- A foot pedal rocks on a steel pin of 11.95 mm, 20 degrees each way, with every step. This part is the bearing, one at each end of the pin.
- Datum: the side face of the steel ankle block. The block has a 16 mm bore there, through a wall 11.5 mm thick.
- The pedal's steel cheek stands 6.3 mm outside the datum and must not rub on the block.
- Load: two springs between block and pedal press 810 N on each bearing all the time. The patient's foot relieves them.
- It should run quietly without grease, since it sits beside the patient's shoe.
- 320 a year.

Dry, slow rocking beside a shoe suits acetal, which needs no grease and does not squeak on steel. The pressure is modest: 810 N on 12 x 11 mm is about 6 MPa.

The body is 11 mm long, so it stays just inside the 11.5 mm wall. It measures 16.09 mm for a press fit in the 16 mm bore, with a tapered end to start it. The bore is 12.1 mm, because pressing in closes it by about 0.1 mm, which leaves the 11.95 mm pin about 0.05 mm of play.

A flange 20 mm across and 6 mm thick fills the space to the cheek and leaves 0.3 mm of play. It keeps steel off steel and replaces a separate spacer. Once the pedal is on, the bush is shut in and cannot creep out.

At 320 a year a mould would not pay for so simple a shape, so it is turned from rod and reamed.

CAD program (FreeCAD, mm):

```python
"""Ankle bush. Pressed in; its flange is shut in between the block and the pedal's cheek."""

import FreeCAD as App
import Part
from FreeCAD import Vector

PIN_D = 12


def turned(profile):
    """Revolves a (radius, z) profile about z."""
    points = [Vector(r, 0, z) for r, z in profile]
    face = Part.Face(Part.makePolygon([*points, points[0]]))
    return face.revolve(Vector(0, 0, 0), Vector(0, 0, 1), 360)


bore = PIN_D + 0.1
d = 16.09
length = 17
flange = 20
t = 6

result = turned([(bore / 2, t - length), (d / 2 - 0.4, t - length), (d / 2, t - length + 0.8), (d / 2, 0), (flange / 2, 0), (flange / 2, t), (bore / 2, t)])
Part.show(result)
```
